- Needed: 200 a year, for the upright drive housing of a small gantry machine.
- It closes the housing's top, its upper back and the underside behind the drive. Removing it must expose belt, motor and bearings without unplugging any cable.
- Datum: the drive's back plate, front face, centre line and foot. Rearward is positive; heights from the underside of the foot plate, 8 mm below the back plate's lower edge; left and right as seen from the front.
- Housing walls: inner faces 54 mm each side; front wall's inner face at −45.8, with rounded corners; top edge at 297; rear edge at +90 above height 149.
- Motor with brake: from +25 to +83, down to height 156.
- A fixed hood below ends at height 142. Cables rise at +18.
- M4 threads: a post at −27, 40 mm to the left, top at 295.8; a plate edge at +88.8, height 257, 12 mm each side. This plate carries the motor and shifts up to 1.5 mm forward or rearward to tension the belt.
- An M32 cable gland at +28, 28 mm to the right, points up and carries the moving cable loop.

The cables stay connected, so the lid has to move along them. One sheet makes top, back and bottom flange in a C shape that is open to the front. With three screws out and the gland loosened, it slides rearward. The bottom flange passes under the brake with about 6 mm of air and 7 mm above the hood.

It is laser-cut from 1.2 mm DC01, folded twice and powder-coated. Its width of 107 mm leaves 0.5 mm to each side wall, and the front edge, at −43.8, leaves 2 mm to the front wall. The front corners are rounded to 4 mm to follow the housing.

The bottom flange starts at +38, so the cables can rise in front of it. A 32.3 mm hole takes the gland. One screw into the post holds the top against the pull of the cable loop, and two into the plate edge hold the back. The lid has to follow that plate, which shifts up to 1.5 mm either way with the belt's tension. A round post hole would give only 0.25 mm, and a front gap as narrow as the side gaps only 0.5 mm. So the post hole is a slot of 4.5 × 7.5 mm, long from front to rear, and the front gap of 2 mm still leaves 0.5 mm when the plate is fully forward.

The part in CadQuery (millimetres):

```python
"""Z lid. Top and back in one. With three screws out and the gland slack, it slides back along the cables and lays belt, motor and bearings open."""

import cadquery as cq

SEAM = 0.5
FAR_FRONT = 394
LIFT_X = 358
BACK_HALF = 54
BACK_TOP = 252
Z_COVER_T, Z_COVER_R = 1.2, 4
Z_FRONT = -47
Z_BACK = 90
Z_STEP = 149
Z_TOP = 297
GLAND_AT = (28, -28)
GLAND_D = 32
Z_PLATE_T = 10
Z_BACK_SCREW_Y = 12
LID_POST_AT = (-27, 40)
PLATE_SHIFT = 1.5  # of the motor plate, either way, with the belt's tension
CLEAR = {3: 3.4, 4: 4.5, 5: 5.5, 6: 6.6, 8: 9}
BOTH = (-1, 1)

front, half = Z_FRONT + Z_COVER_T + SEAM + PLATE_SHIFT, BACK_HALF - SEAM
lip = FAR_FRONT - LIFT_X + 2

top = cq.Workplane("XY", origin=(0, 0, Z_TOP))
back = cq.Workplane("YZ", origin=(Z_BACK, 0, 0))

part = (
    cq.Workplane("XZ")
    .polyline([
        (lip, Z_STEP),
        (Z_BACK, Z_STEP),
        (Z_BACK, Z_TOP),
        (front, Z_TOP),
        (front, Z_TOP - Z_COVER_T),
        (Z_BACK - Z_COVER_T, Z_TOP - Z_COVER_T),
        (Z_BACK - Z_COVER_T, Z_STEP + Z_COVER_T),
        (lip, Z_STEP + Z_COVER_T),
    ])
    .close()
    .extrude(half, both=True)
)

# the bends, with an inside radius of one thickness
part = part.edges("|Y and >>X[-2]").fillet(Z_COVER_T)
part = part.edges("|Y and >X").fillet(2 * Z_COVER_T)
part = part.edges("|Z and <X").fillet(Z_COVER_R)

part = (
    part
    .copyWorkplane(top)
    .pushPoints([GLAND_AT])
    .hole(GLAND_D + 0.3, Z_COVER_T)
    .copyWorkplane(top)
    .pushPoints([LID_POST_AT])
    .slot2D(CLEAR[4] + 2 * PLATE_SHIFT, CLEAR[4])
    .cutBlind(-Z_COVER_T)  # the lid follows the motor plate
    .copyWorkplane(back)
    .pushPoints([(s * Z_BACK_SCREW_Y, BACK_TOP + Z_PLATE_T / 2) for s in BOTH])
    .hole(CLEAR[4], Z_COVER_T)
)

result = part
```
